- It closes the back of a control cabinet and gives access for wiring and service.
- Datum: x from the cabinet's left outer face, z from the floor.
- Room: x 1.5 to 898.5, z 80 to 1,185. Corner posts stand behind it to 41.5 from each side, and cross rails from z 708 to 748 and from z 1,143.5 to 1,183.5.
- Two removable covers, 800 x 420, centred at x 450 and z 450 and 942, with M4 screws at 780 x 300.
- An electrical panel 740 wide and 130 tall slides in through the upper opening, its underside at z 765.
- Connections at z 170: M25 at x 800, M22 at 640 and 580, M14 at 480, M16 at 380 and 330. On the inside, at the same height, an M6 weld stud at x 758 for the cabinet's earth leads.
- Workshop air; water unions may drip.
- 120 needed a year.

A flat 1.5 mm DC01 sheet, 897 x 1,105, is enough here, since posts and rails behind it carry the load. It is laser cut in one go; a chamfer mill then breaks the edges, as the sheet is too large to tumble. Powder coating follows with the frame. The earth stud is welded on before that and masked, so that its thread and seat stay bare.

The two openings are 760 x 380. The 740 panel passes with 10 mm at each side, and the covers lap the sheet by 20 all round. Between the openings stays a band 112 high, which lies over the lower cross rail and can be welded to it.

Eight 5.4 holes take pressed-in M4 nuts, 7.3 mm clear of the openings, so the covers come off with a hex key alone.

The connection holes are 0.3 over their threads. They stand in one row below the lower opening, where a hand can reach the nuts from inside.

CAD program (CadQuery, mm):

```python
"""Rear skin, drawn flat as seen from inside the cabinet: x as in the brief, y is the height from the floor, and the outer face lies on z = 0."""

import cadquery as cq

BOTH = (-1, 1)
FLOOR_GAP = 80
SKIN = 1.5
CLINCH_HOLE = 5.4  # for an M4 self-clinching nut
CABINET_W = 900
CONSOLE_TOP = 1185
CABINET_X = CABINET_W / 2
REAR_OPENING = (760, 380)
REAR_SCREWS = (780, 300)
REAR_Z = (450, 942)
SERVICE_Z = 170
SERVICES = {"mains": (800, 25.3), "water in": (640, 22.3), "water out": (580, 22.3), "gas in": (480, 14.3),
            "chiller": (380, 16.3), "pedal": (330, 16.3)}  # x and hole in the rear skin


def grid(a, b):
    """The four corners of a hole pattern a by b."""
    return [(i * a / 2, k * b / 2) for i in BOTH for k in BOTH]


def windows(points, w, h, r=2):
    """Cutter for openings through the skin."""
    return cq.Workplane("XY").pushPoints(points).rect(w, h).extrude(SKIN).edges("|Z").fillet(r)


part = (
    cq.Workplane("XY", origin=(SKIN, FLOOR_GAP, 0))
    .box(CABINET_W - 2 * SKIN, CONSOLE_TOP - FLOOR_GAP, SKIN, centered=False)
    .cut(windows([(CABINET_X, z) for z in REAR_Z], *REAR_OPENING))
    .faces(">Z")
    .workplane(origin=(0, 0, 0))
    .pushPoints([(CABINET_X + x, z + y) for z in REAR_Z for x, y in grid(*REAR_SCREWS)])
    .hole(CLINCH_HOLE)
)
for x, d in SERVICES.values():
    part = part.pushPoints([(x, SERVICE_Z)]).hole(d)

result = part
```
